Close the outer end of the left wing of a light unmanned aircraft. Distances y run outward from the aircraft's middle, x forward from the trailing edge. The wing's two skins, 1.5 mm thick, end at y 2300 with a chord of 408 mm and a depth of about 48 mm. A plywood rear spar stands there with its front face at x 116. Behind it the skins are cut away for the aileron, which ends at y 2297 and must swing freely. An aluminium tube, 20 x 20 mm, comes out of the wing on the lower skin at x 305 and ends at y 2380. The half span may not exceed 2750 mm. At 3.8 g the tip lifts with about 110 N, and it is the first thing to touch a hangar door. Twelve are needed a year.

The tip must join two thin skins, hold on to the tube and end the wing cleanly. It is a hollow, handed shape needed twelve times a year, so it is sintered in PA12 and no tool is paid for.

It carries the wing's section on to y 2500 at the trailing edge. The end is raked, so the nose is about 115 mm shorter, and bevelled from above.

The 110 N should go mainly into the tube, not into the skins' edge. A socket with 0.3 mm of play takes the last 80 mm of it, inside a pillar that stands from skin to skin. The pillar has 2 mm walls before and behind the tube, but above it is solid, 19 to 24 mm deep, which costs about 40 g. A lip, 10 mm long and 1.6 mm thick, reaches into the wing and gives both skins a seat; it stops just ahead of the rear spar.

The outer walls are 1.2 mm thick, to save weight far out. Three 18 mm holes in the inner end wall let the powder out.

The part in CadQuery (millimetres):

```python
"""Wing tip left, drawn as the right one and mirrored to negative y. Here x runs aft from the trailing edge, so the brief's distances forward are negative."""

import math
import cadquery as cq

SKIN = 1.5
BOND = 0.1
BOND_PLAY = 0.3
PLY = 9
WING_ROWS = [(165, 597, 68, 0.33, 11.5), (2300, 408, 36, 0.30, 8.9), (2520, 389, 23, 0.30, 6.2)]
INCIDENCE = 1.7
EDGE = 1.6
PANEL_END = 2300
HALF_SPAN = 2500
TIP_RAKE = 0.29
TIP_BEVEL = 0.6
SPAR_X = -365
SPAR = (40, 60, 4, 3)
OUTER_SPAR = (30, 40, 2, 2)
TIP_SPAR, TIP_SPAN = (20, 20, 1.5, 1.5), (1800, 2380)
SPAR_Z = SKIN + BOND
LIP = 10
PRINT_WALL = 1.6
END_WALL = 1.2
REAR_SPAR_X = -107
CHORD = cq.Location((0, 0, EDGE), (0, 1, 0), INCIDENCE)  # the plane in which the wing's skins meet


def block(x0, x1, y0, y1, z0, z1):
    return cq.Solid.makeBox(x1 - x0, y1 - y0, z1 - z0, cq.Vector(x0, y0, z0))


def flank(chord, high, crest, slope, sink=0, end=0):
    """One side of an aerofoil whose trailing edge is x = 0, sink under its face: points for a chain of arcs from the nose over the crest, then one straight to end."""
    k, crest = math.tan(math.radians(slope)), crest * chord
    run = 2 * (chord - crest - (high - EDGE) / k)
    curve = [(crest * u * u - chord, high * (1.6 * u - 0.4 * u ** 2 - 0.2 * u ** 4), 2 * crest * u, high * (1.6 - 0.8 * u - 0.8 * u ** 3)) for u in (i / 20 for i in range(21))]
    curve += [(crest - chord + run * u, high - k * run * u * u / 2, 1, -k * u) for u in (i / 10 for i in range(1, 11))]
    return [*((x + sink * dz / math.hypot(dx, dz), z - sink * dx / math.hypot(dx, dz)) for x, z, dx, dz in curve), (end, EDGE - k * end - sink * math.hypot(1, k))]


def tapered(rows, y, outline):
    """The outline at station y, on straight lines between those of the rows."""
    a, b = next((a, b) for a, b in zip(rows, rows[1:]) if y <= b[0] or b is rows[-1])
    return [tuple(u + (v - u) * (y - a[0]) / (b[0] - a[0]) for u, v in zip(p, q)) for p, q in zip(outline(*a[1:]), outline(*b[1:]))]


def wing_top(y, sink=0, end=0):
    return tapered(WING_ROWS, y, lambda *row: flank(*row, sink, end))


def wing_bottom(y, sink=0, end=0):
    rise = 0.86 * math.tan(math.radians(INCIDENCE))
    return [(x, -z) for x, z in tapered(WING_ROWS, y, lambda chord, *_: flank(chord, EDGE + rise * chord, 0.11, INCIDENCE, sink, end))]


def chain(points, y):
    p = [cq.Vector(x, y, z) for x, z in points]
    return [*(cq.Edge.makeThreePointArc(*p[i:i + 3]) for i in range(0, len(p) - 2, 2)), cq.Edge.makeLine(*p[-2:])]


def foil(y, sink, end):
    """The whole outline at station y."""
    upper, lower = wing_top(y, sink, end), wing_bottom(y, sink, end)
    back = cq.Edge.makeLine(cq.Vector(end, y, upper[-1][1]), cq.Vector(end, y, lower[-1][1]))
    return cq.Wire.assembleEdges([*chain(upper, y), *chain(lower, y), back])


def plank(stations, sink=0, end=0):
    return cq.Workplane(obj=cq.Solid.makeLoft([foil(y, sink, end) for y in stations], True))


def lip(start, stop, end):
    """The spigot on which two skins are bonded."""
    sink = SKIN + BOND
    return plank((start, stop), sink, end).cut(plank((start - 1, stop + 1), sink + PRINT_WALL, end - PRINT_WALL))


IN_CHORD = CHORD.inverse
OUTER_X = SPAR_X + (SPAR[0] + OUTER_SPAR[0]) / 2 + 0.1
TIP_X = OUTER_X + (OUTER_SPAR[0] + TIP_SPAR[0]) / 2 + BOND


def make_wing_tip_right():
    """Raked outward and bevelled from above, with a socket for the tip spar."""
    bevel = cq.Workplane(cq.Plane(origin=(0, HALF_SPAN, 0), normal=(-TIP_RAKE, 1, TIP_BEVEL)))
    end, half = WING_ROWS[-1][0], (TIP_SPAR[0] + BOND_PLAY) / 2
    pillar = block(TIP_X - half - 2, TIP_X + half + 2, PANEL_END, TIP_SPAN[1] + 3, -20, 80).moved(IN_CHORD)
    room = (
        plank((PANEL_END + PRINT_WALL, end), END_WALL, -30)
        .cut(bevel.workplane(offset=-END_WALL).rect(2000, 2000).extrude(500))
        .cut(pillar)
    )
    socket = block(TIP_X - half, TIP_X + half, TIP_SPAN[0], TIP_SPAN[1] + 1, SPAR_Z - 1.5 * BOND, SPAR_Z + TIP_SPAR[1] + 1.5 * BOND).moved(IN_CHORD)
    holes = (
        cq.Workplane("XZ", origin=(0, PANEL_END + 5, 12))
        .pushPoints([(x, 0) for x in (-345, -265, -220)])
        .circle(18 / 2)
        .extrude(8)
    )
    return (
        plank((PANEL_END, end))
        .cut(bevel.rect(2000, 2000).extrude(500))
        .cut(room)
        .union(lip(PANEL_END - LIP, PANEL_END, REAR_SPAR_X - PLY - 2))
        .cut(socket)
        .cut(holes)
    )


piece = make_wing_tip_right()

result = piece.mirror("XZ")
```
